- Front half of a plush toy's hard head core; it carries two screen eyes.
- Datum: mid-face between the eyes, x across, y up, z forward, in mm.
- Eyes at x ±27.5. Each lens has a lip 35.4 across with its back at z −4. An ABS ring, 37.5 across, is welded round it. A screen seal presses at z −6.
- Fur-ring hooks: four an eye, 7 x 1, on a 44 circle; the upper nose-side one is 57° above level, the rest every 90°.
- Screen carrier fixes at (±23, 28.5) and (±13.5, −26), z −12.4.
- Rear shell meets it at z −42, 117 x 99.4; its tongue, 2 high and 0.85 thick, enters 1.1 inside that outline, except at the fixing points; fixing points (±44, 34.3) and (±33.6, −32.2), reached from the front.
- A soft cover hides everything behind z −8.
- Touch pads, 0.4 thick with glue, on forehead and chin; 11-wide tails enter at y 22.2 and −23.2.
- Microphone behind (0, 11.5).
- Load: 110 N on one lens. Indoors. 30,000 a year.

The plate must pass a press on a lens into its own structure and accept a weld, so it is injection-moulded ABS, like the ring. The wall is 2 mm.

Each lens stands on a ledge from z −4 to −6 with a 33.4 mm bore. It bears on about 100 mm², so 110 N gives 1.1 MPa. The hook windows, 7.5 mm wide, break up the recess round the ledge, so three 1.2 mm ribs tie the two recesses together across the nose.

Everything opens along z, so the mould needs no slides. That includes the four screw wells, which are open to the outside and lean toward the face; the soft cover hides the screws in them. The touch pads lie flush in fields 0.4 mm deep, with slots 12.4 mm wide for their tails. A 2 mm pinhole leads to the microphone, with a 6 mm pocket behind it for a seal.

The gate sits in a 5 mm dimple on the nose, where its pip stands no higher than the face.

The model, in CadQuery:

```python
"""Face plate."""

import math
import cadquery as cq

PARTING_ROW = (-42, 58.5, -40.4, 59, 2, 2.2, 2.35)
FACE_OPENING = (-11, 55, -35, 40.3, -2, 2.8, 2.15)
FACE_ROWS = (
    (0, 41, -20, 20.5, 0, 3.4, 3),
    (-0.7, 47, -24.5, 24.5, -0.5, 3.3, 2.7),
    (-2, 50.8, -27.5, 28, -1, 3.2, 2.5),
    (-5, 53.3, -31, 33, -1.5, 3, 2.3),
    FACE_OPENING,
    (-17, 56.1, -37.3, 46.3, -1.5, 2.6, 2.2),
    (-24, 57.1, -38.9, 52.4, -0.3, 2.4, 2.25),
    (-31, 57.8, -39.7, 56.5, 1.3, 2.26, 2.32),
    (-37, 58.3, -40.2, 58.6, 2, 2.2, 2.35),
    PARTING_ROW,
)
PARTING = PARTING_ROW[0]
WALL, THIN_WALL, RIB, DRAFT = 2, 1.6, 1.2, 0.6
IN_WALL = 0.6  # ribs and bosses end this far under the outer surface
LEAD_IN, PLAY = 0.3, 0.2  # the play is a side, between moulded pieces
EYE_X = 27.5
RECESS_MOUTH, RECESS_FLOOR_D, RECESS_FLOOR, RECESS_BLEND = 46, 43.5, -3.5, 1
LENS_SEAT, EYE_BORE, EYE_SEAT = -4, 33.4, -6  # the ledge that a lens stands on: its front, its bore and its back
WINDOW_WIDTH, WINDOW_ANGLE, WINDOW_REACH = 7.5, 57, (23.8, 23.8, 23, 25.3)  # the angle is the one toward the nose
NOSE_RIBS = ((-19.5, 34), (-14, 12), (19.5, 34))  # y and length; they tie the two recesses together past the windows
PINHOLE_D, PINHOLE_Y = 2, 11.5
DIMPLE_D, DIMPLE_DEPTH, DIMPLE_Y, GATE_PIP_D = 5, 0.7, -7.5, 1.8
FIELD_DEPTH = 0.4
BROW_FIELD = ((0, 22.4), (21, 22.4), (30.5, 21.5), (35, 27), (39.5, 33.8), (39.5, 65), (0, 65))
BROW_FIELD_BACK = -36
SLOT_WIDTH, BROW_SLOT, CHIN_SLOT = 12.4, (21.6, 24), (-25.6, -22.7)
WELLS = ((44, 34.3, 50), (33.6, -32.2, -58))  # x, y of the screw, and the way that its well opens
WELL_D, WELL_LEAN = 4.8, 2.2
LIP_HEIGHT, LIP_SKIRT = 2, 0.9
RIM_D = 37.5
SCREEN_THICK = 1.6
FOAM_FITTED = 1
CUSHION_SEAT = 1.2
SCREEN_FRONT = EYE_SEAT - FOAM_FITTED
SCREEN_BACK = SCREEN_FRONT - SCREEN_THICK
CHIN_PAD = ((0, -26.4), (9, -25.9), (17, -24.7), (20.2, -25.2), (21.5, -27.7), (20.9, -30.6), (18, -32.4), (10, -33.9), (0, -34.5))
PILOT_D = 1.75
CLEAR_D = 2.6
BOSS_D = 4.4
PILOT_DEPTH = 7
CARRIER_FRONT = SCREEN_BACK - FOAM_FITTED - CUSHION_SEAT
CARRIER_BACK = CARRIER_FRONT - THIN_WALL
CARRIER_SCREWS = [(s * x, y) for x, y in ((23, 28.5), (13.5, -26)) for s in (-1, 1)]
BOOT_POCKET_D = 6
EYES = [(-EYE_X, 0), (EYE_X, 0)]
SHELL_SCREWS = [(s * x, y, way if s > 0 else 180 - way) for x, y, way in WELLS for s in (-1, 1)]


def ring(row, count=36):
    """Points round one section, from its widest line on."""
    z, half, bottom, top, mid, above, below = row
    points = []
    for k in range(count):
        c, s = math.cos(2 * math.pi * k / count), math.sin(2 * math.pi * k / count)
        power, high = (above, top - mid) if s > 0 else (below, mid - bottom)
        r = (abs(c) ** power + abs(s) ** power) ** (-1 / power)
        points.append(cq.Vector(half * r * c, mid + high * r * s, z))
    return points


def loop(points, z=None):
    """A closed smooth wire through the points, laid flat at z if that is given."""
    points = [cq.Vector(p.x, p.y, p.z if z is None else z) for p in points]
    return cq.Wire.assembleEdges([cq.Edge.makeSpline(points, periodic=True, parameters=list(range(len(points) + 1)))])


def even(rows, count):
    """Rows at even steps, on curves that pass through the given ones without overshoot."""
    steps = [math.hypot(b[0] - a[0], max(abs(v - u) for u, v in zip(a[1:4], b[1:4]))) for a, b in zip(rows, rows[1:])]
    rates = [[(v - u) / h for u, v in zip(a, b)] for a, b, h in zip(rows, rows[1:], steps)]
    slopes = [rates[0], *([2 * p * q / (p + q) if p * q > 0 else 0 for p, q in zip(a, b)] for a, b in zip(rates, rates[1:])), rates[-1]]
    out = []
    for i in range(count):
        s, k = i * sum(steps) / (count - 1), 0
        while k < len(steps) - 1 and s > steps[k]:
            s, k = s - steps[k], k + 1
        t, h = s / steps[k], steps[k]
        out.append([(1 + 2 * t) * (1 - t) ** 2 * a + t * (1 - t) ** 2 * h * p + t * t * (3 - 2 * t) * b + t * t * (t - 1) * h * q
                    for a, b, p, q in zip(rows[k], rows[k + 1], slopes[k], slopes[k + 1])])
    return out


def skin(rows, inset=0, count=30):
    """The solid lofted through the rows, or the one that lies inset under its surface. A shell's room runs out past the parting."""
    rings = [ring(row) for row in even(rows, count)]
    sunk = []
    for j, points in enumerate(rings):
        before, after = rings[max(j - 1, 0)], rings[min(j + 1, count - 1)]
        sunk.append([p + (after[k] - before[k]).cross(points[(k + 1) % len(points)] - points[k - 1]).normalized() * -inset for k, p in enumerate(points)])
    first = rows[0][0] - inset
    last = sum(p.z for p in sunk[-1]) / len(sunk[-1])
    return cq.Solid.makeLoft([loop(sunk[0], first), *map(loop, sunk[1:-1]), loop(sunk[-1], last)])


def outline(row, z, inset=0):
    """One section as a flat face at z, drawn in by inset."""
    points = ring(row)
    points = [p + (points[(k + 1) % len(points)] - points[k - 1]).cross(cq.Vector(0, 0, -1)).normalized() * inset for k, p in enumerate(points)]
    return cq.Face.makeFromWires(loop(points[4:] + points[:4], z))


def both_sides(points):
    """A half outline that starts and ends on the middle line, with its mirror image."""
    return [*points, *((-x, y) for x, y in points[-2:0:-1])]


def level(z):
    return cq.Workplane("XY", origin=(0, 0, z))


def flared_block(plane, length, width, height, draft):
    """A sharp-cornered block on the workplane that widens by the draft toward its top."""
    flare = 2 * height * math.tan(math.radians(draft))
    return (
        plane
        .rect(length, width)
        .transformed(offset=(0, 0, height))
        .rect(length + flare, width + flare)
        .loft(ruled=True)
    )


def posts(places, top, foot, d=BOSS_D):
    """Round posts that widen by the draft from their free end at top to their foot."""
    return level(top).pushPoints(places).circle(d / 2).extrude(foot - top, taper=-DRAFT)


def pilots(places, top, depth):
    """Pilot holes with a lead-in."""
    holes = level(top).pushPoints(places).circle(PILOT_D / 2).extrude(depth, taper=DRAFT)
    lead_ins = level(top).pushPoints(places).circle(PILOT_D / 2 + LEAD_IN).extrude(1.5 * LEAD_IN, taper=45)
    return holes.union(lead_ins)


def windows(x, height, more=0):
    """The four windows of the eye at x, for the hooks of a fur ring."""
    made = cq.Workplane("XY")
    for k, reach in enumerate(WINDOW_REACH):
        angle = WINDOW_ANGLE + 90 * k
        plane = (
            level(EYE_SEAT)
            .center(x, 0)
            .transformed(rotate=(0, 0, angle if x < 0 else 180 - angle))
            .center(reach + more - 5, 0)
        )
        made = made.union(flared_block(plane, 10, WINDOW_WIDTH + 2 * more, height, 1))
    return made


def wells(more, seat):
    """Four screw wells, open to the outside, that lean in toward the face opening."""
    made = cq.Workplane("XY")
    width = WELL_D + 2 * more
    wide = width + 0.8
    for x, y, way in SHELL_SCREWS:
        made = made.union(
            level(seat)
            .center(x, y)
            .transformed(rotate=(0, 0, way))
            .center(5, 0)
            .slot2D(10 + width, width)
            .transformed(offset=(-WELL_LEAN, 0, FACE_OPENING[0] + 6 - seat))
            .slot2D(10 + wide, wide)
            .loft(ruled=True)
        )
    return made


def eye_recess():
    """The recess round one eye, with blended edges, and in it the flat seat of lens and rim."""
    seat = RIM_D / 2 + PLAY
    profile = (
        cq.Sketch()
        .polygon([(0, EYE_SEAT), (EYE_BORE / 2, EYE_SEAT), (EYE_BORE / 2 + 0.05, LENS_SEAT),
                  (seat, LENS_SEAT), (seat + LEAD_IN, RECESS_FLOOR), (RECESS_FLOOR_D / 2, RECESS_FLOOR),
                  (RECESS_MOUTH / 2, -0.15), (RECESS_MOUTH / 2 + 2, 0.4), (0, 0.4), (0, EYE_SEAT)])
        .vertices(cq.selectors.BoxSelector((RECESS_FLOOR_D / 2 - 0.5, RECESS_FLOOR - 0.5, -1), (RECESS_MOUTH / 2 + 0.5, 0.1, 1)))
        .fillet(RECESS_BLEND)
    )
    return cq.Workplane("XZ").placeSketch(profile).revolve(360, (0, 0, 0), (0, 1, 0))


def face_openings():
    """The eye windows, eye recesses and screw wells, which are sunk into the face or pass through it, from the front."""
    made = cq.Workplane("XY")
    for x, y in EYES:
        # the ledge runs on through the windows
        ledge = cq.Solid.makeCone(RIM_D / 2 + PLAY, RIM_D / 2, 1 - EYE_SEAT, pnt=cq.Vector(x, y, EYE_SEAT))
        made = made.union(windows(x, 0.3 - EYE_SEAT).cut(ledge))
    for x, y in EYES:
        made = made.union(eye_recess().translate((x, y, 0)))
    return made.union(wells(0, PARTING + WALL))


def make_face_plate():
    behind = level(EYE_SEAT).pushPoints(EYES).circle(RECESS_MOUTH / 2 + 1.4).extrude(-EYE_SEAT, taper=-1)
    for x, _ in EYES:
        behind = behind.union(windows(x, -EYE_SEAT, 1.5))
    for y, length in NOSE_RIBS:
        behind = behind.union(flared_block(level(EYE_SEAT).center(0, y), length, RIB, -EYE_SEAT, DRAFT))
    behind = (
        behind
        .union(posts(CARRIER_SCREWS, CARRIER_BACK, 0))
        .union(posts([(0, PINHOLE_Y)], EYE_SEAT + 1, 0, BOOT_POCKET_D + 2.2))
        .union(wells(THIN_WALL, PARTING))
        .intersect(cq.Workplane(obj=skin(FACE_ROWS, IN_WALL)))
    )

    chin_field = (
        level(-15)
        .center(0, -30.2)
        .rect(2 * max(x for x, _ in CHIN_PAD) + 1.4, 12.4)
        .extrude(20)
        .edges("|Z")
        .fillet(3.5)
    )
    fields = (
        level(BROW_FIELD_BACK)
        .polyline(both_sides(BROW_FIELD))
        .close()
        .extrude(40)
        .union(chin_field)
        .cut(cq.Workplane(obj=skin(FACE_ROWS, FIELD_DEPTH)))
    )

    lip = cq.Solid.extrudeLinear(outline(PARTING_ROW, PARTING, LIP_SKIRT), cq.Vector(0, 0, LIP_HEIGHT + 0.2))
    plate = (
        cq.Workplane(obj=skin(FACE_ROWS))
        .cut(cq.Workplane(obj=skin(FACE_ROWS, WALL)))
        .cut(cq.Workplane(obj=lip))
        .union(behind)
        .cut(fields)
        .cut(face_openings())
    )
    for low, high in (BROW_SLOT, CHIN_SLOT):
        plate = plate.cut(level(0).center(0, (low + high) / 2).rect(SLOT_WIDTH, high - low).extrude(5, both=True))
    plate = plate.cut(level(-WALL).center(0, PINHOLE_Y).circle(BOOT_POCKET_D / 2).extrude(-5))
    plate = plate.cut(level(-WALL).center(0, PINHOLE_Y).circle(PINHOLE_D / 2).extrude(3))

    dimple_r = (DIMPLE_D ** 2 / 4 + DIMPLE_DEPTH ** 2) / (2 * DIMPLE_DEPTH)
    plate = plate.cut(cq.Workplane("XZ", origin=(0, DIMPLE_Y, dimple_r - DIMPLE_DEPTH)).sphere(dimple_r))
    plate = plate.union(level(-1).center(0, DIMPLE_Y).circle(GATE_PIP_D / 2).extrude(1))  # the gate's pip

    plate = plate.cut(pilots(CARRIER_SCREWS, CARRIER_BACK, PILOT_DEPTH))
    return plate.cut(
        level(PARTING)
        .pushPoints([(x, y) for x, y, _ in SHELL_SCREWS])
        .circle(CLEAR_D / 2)
        .extrude(WALL + 0.5, both=True)
    )


result = make_face_plate()
```
